The lower shell of a toy robot's head joins the upper shell at z = 0 and stands on the torso by a fixed neck, through which a six-core lead passes. Four 2 mm screws go up into 4 mm bosses of the upper shell at x ±22, y −9 and x ±19, y 21; the neck ends at z −29.5 in a 22.4 mm round recess, where two 2 mm screws at x ±5.6 bring up a flange from below; and in front, along y = −21.3 + x²/265, a face unit is held by a hook 10 mm wide, with its rear foot at y −19.5 to −18.1, z −6.2 to −10. A child may push the crown, 26 mm above the seam, with 20 N from any side. Yearly need: 100,000.

A 20 N push at the crown puts 20 × 55.5 = 1,110 N·mm into the foot of the neck. I mould shell and neck in one piece of ABS, so no joint lies between them. The neck is a tube of 22 mm with a 1.8 mm wall, and bends at only about 2 MPa.

The two neck screws matter more. Over a lever of 7 mm they share at most about 160 N, so each has its own 4 mm boss standing on the neck's floor. Between them a 6.4 × 9.4 mm slot passes the lead.

The head's screws enter from below, where nobody sees them, through deep wells. Each well has a skirt 1 mm high that centres the upper shell's boss.

The front edge follows the face unit's curve. Behind it a notched rib stands in front of the hook, so closing the head locks the face without screws.

CAD program (CadQuery, mm):

```python
"""Head bottom."""

import math
import cadquery as cq

LEFT = 1
RIGHT = -1
SIDES = (LEFT, RIGHT)
HEAD_Z = 194
WALL = 2.0
RIB = 1.1
DRAFT = 0.6
SKIN_DRAFT = 1.5
LEAN = math.tan(math.radians(SKIN_DRAFT))
PLAY = 0.15
SCREW_D, SCREW_PILOT, SCREW_CLEAR, SCREW_WELL, SCREW_BOSS = 2.0, 1.6, 2.3, 4.4, 4.0
SEAT, SPIGOT = 1.5, 1.0  # plastic under a screw's head; how far a boss enters the well that it meets
HEAD_ROWS = [(-24, 41.2, 18.2, 22.3), (-14, 42.8, 20, 24.8), (-3, 43.2, 21.5, 26.2), (10, 42.2, 21.6, 25.8), (22, 37.6, 19.2, 22.4), (30, 29.6, 14.8, 17), (35.5, 18.2, 8.8, 10), (37.8, 7.6, 3.5, 4), (38.3, 1.6, 0.7, 0.8)]
HEAD_FULL = 2.3
SEAM_Y = -21.3
SEAM_BEND = 265
HOOK_HALF = 5
HOOK_LEG = (6.2, 7.5)
HOOK_Y = (-19.5, -18.1)
HEAD_SCREWS = [(s * x, y, 0) for x, y in ((22, -9), (19, 21)) for s in SIDES]
NECK_D, NECK_Z, NECK_FLOOR = 22, 164.5, 1.8
NECK_SCREW_X = 5.6
NECK_WAY = (6.4, 9.4)


def rounds(points, start, d, length, draft=0.0):
    """Round posts or holes that start this far above each point; they widen by the draft, and a negative length goes down."""
    way = cq.Vector(0, 0, math.copysign(1, length))
    high = abs(length)
    if draft:
        post = cq.Solid.makeCone(d / 2, d / 2 + high * math.tan(math.radians(draft)), high, dir=way)
    else:
        post = cq.Solid.makeCylinder(d / 2, high, dir=way)
    return cq.Workplane(origin=(0, 0, start)).pushPoints(points).eachpoint(lambda loc: post.moved(loc))


def block(x, y, z, draft=DRAFT):
    """A rib or pocket between these bounds; along z they are (tip, root), and it widens toward the root."""
    (x0, x1), (y0, y1), (tip, root) = x, y, z
    g = abs(root - tip) * math.tan(math.radians(draft))
    return (
        cq.Workplane(origin=((x0 + x1) / 2, (y0 + y1) / 2, tip))
        .rect(x1 - x0, y1 - y0)
        .workplane(offset=root - tip)
        .rect(x1 - x0 + 2 * g, y1 - y0 + 2 * g)
        .loft(ruled=True)
    )


def about(middle, size):
    return middle - size / 2, middle + size / 2


def totals(steps):
    """The running total of the steps, from 0."""
    run = [0]
    for step in steps:
        run.append(run[-1] + step)
    return run


def span(stations, at):
    """The index of the span between stations that holds this place."""
    return min(max(sum(s <= at for s in stations) - 1, 0), len(stations) - 2)


def curve(rows, at):
    """The sizes at any station, on smooth curves through the rows that never overshoot them."""
    k = span([r[0] for r in rows], at)

    def slope(i, j):
        p, q = ((rows[n + 1][j] - rows[n][j]) / (rows[n + 1][0] - rows[n][0]) for n in (max(i - 1, 0), min(i, len(rows) - 2)))
        return 2 * p * q / (p + q) if p * q > 0 else 0

    h = rows[k + 1][0] - rows[k][0]
    t = (at - rows[k][0]) / h
    return [(1 + 2 * t) * (1 - t) ** 2 * rows[k][j] + t * (1 - t) ** 2 * h * slope(k, j) + t * t * (3 - 2 * t) * rows[k + 1][j] + t * t * (t - 1) * h * slope(k + 1, j) for j in range(1, len(rows[0]))]


def even(rows, count):
    """Rows at even steps along the skin: a loft through uneven sections bulges."""
    run = totals(math.hypot(b[0] - a[0], max(abs(v - u) for u, v in zip(a[1:], b[1:]))) for a, b in zip(rows, rows[1:]))
    return [curve([(s, *r) for s, r in zip(run, rows)], run[-1] * k / (count - 1)) for k in range(count)]


def spaced(points, count):
    run = totals((b - a).Length for a, b in zip(points, points[1:]))
    stops = [run[-1] * k / (count - 1) for k in range(1, count - 1)]
    spots = [(span(run, s), s) for s in stops]
    return [points[0], *(points[i] + (points[i + 1] - points[i]) * ((s - run[i]) / (run[i + 1] - run[i])) for i, s in spots), points[-1]]


def closed(points):
    fair = cq.Edge.makeSpline(points, parameters=list(range(len(points))))
    return cq.Wire.assembleEdges([fair, cq.Edge.makeLine(points[-1], points[0])])


def arch(half, high, full, count):
    """Points (across, up) of half a rounded section, with its draft; full 2 is an ellipse, 4 nearly square."""
    turns = [k * math.pi / 300 for k in range(301)]
    rise = [math.sin(t) ** (2 / full) if 0 < k < 300 else 0 for k, t in enumerate(turns)]
    return spaced([cq.Vector((half - 2 * LEAN * high * r) * math.copysign(abs(math.cos(t)) ** (2 / full), math.cos(t)), high * r, 0) for t, r in zip(turns, rise)], count)


def head_half(wall=0.0):
    """The head below its seam; with a wall, the room in it, which reaches past the seam."""
    wide, high, long = max(r[1] for r in HEAD_ROWS), max(r[3] for r in HEAD_ROWS), HEAD_ROWS[-1][0]
    past, sections = 0.5 * bool(wall), []
    for y, half, _, bottom in even(HEAD_ROWS, 20):
        points = arch(half * (1 - wall / wide), bottom * (1 - wall / high) + past, HEAD_FULL, 17)
        sections.append(closed([cq.Vector(p.x, y * (1 - wall / long * (y > 0)), past - p.y) for p in points]))
    return cq.Workplane(obj=cq.Solid.makeLoft(sections))


def swept(front, back, reach=48):
    """What lies between two upright faces (y, bend) that sweep back toward the sides."""
    (y0, bend0), (y1, bend1) = front, back
    return (
        cq.Workplane("XY")
        .moveTo(-reach, y0 + reach ** 2 / bend0)
        .threePointArc((0, y0), (reach, y0 + reach ** 2 / bend0))
        .lineTo(reach, y1 + reach ** 2 / bend1)
        .threePointArc((0, y1), (-reach, y1 + reach ** 2 / bend1))
        .close()
        .extrude(reach, both=True)
    )


NECK_SCREWS = [(s * NECK_SCREW_X, 0, NECK_Z - HEAD_Z) for s in SIDES]
neck = (0, 0, NECK_Z - HEAD_Z)

# the rib that drops in front of the face surround's hook
hook_y = (HOOK_Y[0] - 0.1 - RIB, HOOK_Y[0] - 0.1)
hook_rib = block(about(0, 2 * HOOK_HALF + 5), hook_y, (-HOOK_LEG[0], -28))
hook_gap = block(about(0, 2 * HOOK_HALF + 2 * PLAY), (hook_y[0] - 1, hook_y[1] + 1), (-(HOOK_LEG[1] + PLAY), -HOOK_LEG[0] / 2))

room = (
    head_half(WALL)
    .union(rounds([neck], NECK_FLOOR, NECK_D - 2 * NECK_FLOOR, 10, DRAFT))
    # the posts that hold the screw wells
    .cut(rounds(HEAD_SCREWS, 1, SCREW_WELL + 2 * RIB, -30, DRAFT))
    .cut(rounds(NECK_SCREWS, 7, SCREW_BOSS, -7, DRAFT))
    .cut(hook_rib)
    .union(hook_gap)
)

shell = (
    head_half()
    .union(rounds([neck], 0, NECK_D, 7, DRAFT))
    .cut(room)
    .intersect(swept((SEAM_Y, SEAM_BEND), (45, SEAM_BEND)))
)

# Wells for the head's screws, with a skirt that centres the other shell's boss.
shell = (
    shell.union(rounds(HEAD_SCREWS, 0, SCREW_WELL + 2 * RIB, SPIGOT))
    .cut(rounds(HEAD_SCREWS, 0, SCREW_BOSS + 0.3, SPIGOT))
    .cut(rounds(HEAD_SCREWS, 1, SCREW_CLEAR, -(SEAT + 2)))
    .cut(rounds(HEAD_SCREWS, -SEAT, SCREW_WELL, -26, DRAFT))
)

# Pilot holes with a lead-in.
shell = (
    shell.cut(rounds(NECK_SCREWS, 0, SCREW_PILOT, 5.8, -DRAFT))
    .cut(rounds(NECK_SCREWS, 0, SCREW_D + 0.1, 0.5, -30))
)

neck_way = cq.Workplane(origin=neck).rect(*NECK_WAY).extrude(2 * NECK_FLOOR).edges("|Z").fillet(2)

result = shell.cut(neck_way)
```
